A 9 kg battery pack slides by hand into a sheet-metal channel. It must not go in back to front or upside down, because its plug is at one end only. A small block on the channel's floor is to prevent this.

- The pack has one groove in its underside, 14 mm wide and 11 mm deep, along its whole length, 70 mm off centre.
- The pack can shift 2 mm to either side in the channel.
- The floor is 2 mm thick, with two 3.4 mm holes on the groove's centre line, 16 mm apart. Nothing may stand out more than 3 mm below it.
- A wrongly turned pack is pushed against the block with up to 150 N.
- Dry, indoors; the pack is changed often.
- Yearly need: 60.

A right-way pack should pass freely, and a wrong one should hit something solid. The groove is 14 mm wide and the pack shifts 2 mm each way, so the key is 10 mm wide; the groove's side just reaches it at the full shift. It is 10 mm high, which leaves 1 mm under the groove's roof.

Its length of 30 mm resists tipping. 150 N at the top edge gives 150 × 10 = 1,500 N mm about the far end. With the screws 7 and 23 mm from that end, the further one pulls with about 60 N. Thread-forming screws hold that in PA12, so the two 2.3 mm holes are blind, 8.5 mm deep, and need no inserts.

The ends are full rounds of 5 mm radius, which lead the groove on when the pack arrives slightly askew. Sintered PA12 is tough, slides well on the pack's case and needs no mould for 60 pieces.

CAD program (CadQuery, mm):

```python
"""Battery key. It runs in the pack's groove, and stops a pack that comes back first or upside down."""

import cadquery as cq

PACK_KEY = (10, 30, 10)
PACK_KEY_HOLES = [(0, -8), (0, 8)]

holes = (
    cq.Workplane("XY")
    .pushPoints(PACK_KEY_HOLES)
    .circle(2.3 / 2)
    .extrude(PACK_KEY[2] - 1.5)
)

key = (
    cq.Workplane("XY")
    .slot2D(PACK_KEY[1], PACK_KEY[0], 90)
    .extrude(PACK_KEY[2])
    .cut(holes)
)

result = key
```
